A latch lever needs a pivot on the rear side of a pump's plastic block. Take the block's face as zero.

The block has a blind hole, 3.0 mm across and 5.7 mm deep, and its plastic is too brittle for a press fit. The lever lies against that face. It is 3 mm thick with a 3.5 mm hole, and it must swing freely and not come off. It pulls across the pivot with up to 50 N.

When the block shuts, the base's face passes 5.3 mm behind zero, and a rib on the base passes 2.6 mm to one side of the pivot's axis. The part is wiped with ethanol along with the rest. We use 10,000 a year.

Gluing the pin must not clamp the lever. The pin therefore has a shoulder that seats on the block, with a journal 3.2 mm long behind it for the 3 mm lever, so 0.2 mm of play is built in whatever the assembler does.

The shank is 2.95 mm, a slip fit with room for glue, and 5.2 mm long, so it stops short of the hole's bottom. The journal is 3.45 mm. The head is 4.4 mm across and 1.2 mm thick: wide enough to keep the lever on, 0.4 mm clear of the rib and 0.9 mm clear of the base.

The load acts 1.6 mm from the shoulder. At the shank that gives 50 x 1.6 / 2.52 mm³ = 32 MPa, well within stainless 304.

Steps this small suit cold heading from wire: the shank is extruded and the head upset, with no chips. Tumbling smooths the journal.

The part in OpenSCAD (millimetres):

```openscad
// Lever pin.

$fn = 96;

PLAY = 0.2;
PIN_D = 3;
RUN = 0.05;  // the play of a pin in its bearing or seat: none is forced into the brittle PPS
BREAK = 0.3;
PIN_TOP = 18.5;
LEVER_T = 3;
LEVER_Z = 10.2;
PIVOT_D = 3.5;
PIVOT_HEAD_D = 4.4;
PIVOT_HEAD_T = 1.2;
REBATE_Z = LEVER_Z + LEVER_T + PLAY / 2;

// A round piece from its [radius, z] corners.
module turned(profile) {
    rotate_extrude() polygon(profile);
}

// Its shoulder seats on the block and leaves the lever free.
// z = 0 is the head's inner face, and z runs into the block, whose face (the brief's zero) lies at z = 3.2.
module lever_pin() {
    r = (PIN_D - RUN) / 2;
    journal = (PIVOT_D - RUN) / 2;
    shoulder = LEVER_T + PLAY;
    tip = shoulder + PIN_TOP - REBATE_Z;
    turned([
        [0, -PIVOT_HEAD_T], [PIVOT_HEAD_D / 2, -PIVOT_HEAD_T], [PIVOT_HEAD_D / 2, 0], [journal, 0], [journal, shoulder],
        [r, shoulder], [r, tip - BREAK], [r - BREAK, tip], [0, tip]
    ]);
}

lever_pin();
```
